- A pressure sensor under a quadcopter's flight board measures height. This piece shields it from propeller wash and light, yet must let slow pressure changes through.
- Datum: the sensor's centre on the board's underside.
- The sensor fits within a 3 mm square and must not be touched.
- A flat plastic roof lies 1.9 mm below the board. It reaches at least 7 mm from the datum on every side.
- The piece goes onto the board before the board is lowered onto the roof; no glue that must cure.
- 100,000 a year.

Open-cell foam breathes slowly but breaks up gusts, which is just what the sensor needs. Self-adhesive strip sticks to the board at once, and a die cuts the whole shape in one stroke.

The piece is a square frame, 11 mm outside, with webs 3 mm wide. Its window is 5 mm across, which leaves a 3 mm sensor 1 mm a side. Die-cut foam that is stuck on by hand can stray by 0.5 mm, so at least 0.5 mm stays free. An outside of 9.4 mm with the same webs would leave only 0.2 mm a side, and under 0.1 mm at the window's rounded corners, so the foam could touch the sensor. The roof closes the window from below.

The foam is 2.5 mm thick in a gap of 1.9 mm. It is squeezed by 0.6 mm, about a quarter, which keeps it sealed against the roof when board and roof vary a little in height. Its outer edge lies 5.5 mm from the centre, well inside the flat part of the roof. The outer corners are rounded to 1 mm.

The model, in build123d:

```python
"""Barometer foam, drawn unsqueezed and upside down: z = 0 is the face that sticks to the board, and +z points down to the roof. The sensor sits in the window, which the roof closes. It breathes through the open cells, out of light and rotor wash"""

from build123d import *

FOAM_W = 11  # the window leaves a 3 mm sensor 1 mm a side
FOAM_T = 2.5
PAD_R = 1
PAD_WEB = 3
width = FOAM_W
length = FOAM_W
thickness = FOAM_T

with BuildPart() as pad:
    with BuildSketch():
        RectangleRounded(width, length, PAD_R)
        RectangleRounded(width - 2 * PAD_WEB, length - 2 * PAD_WEB, PAD_R / 2, mode=Mode.SUBTRACT)
    extrude(amount=thickness)

result = pad.part
```
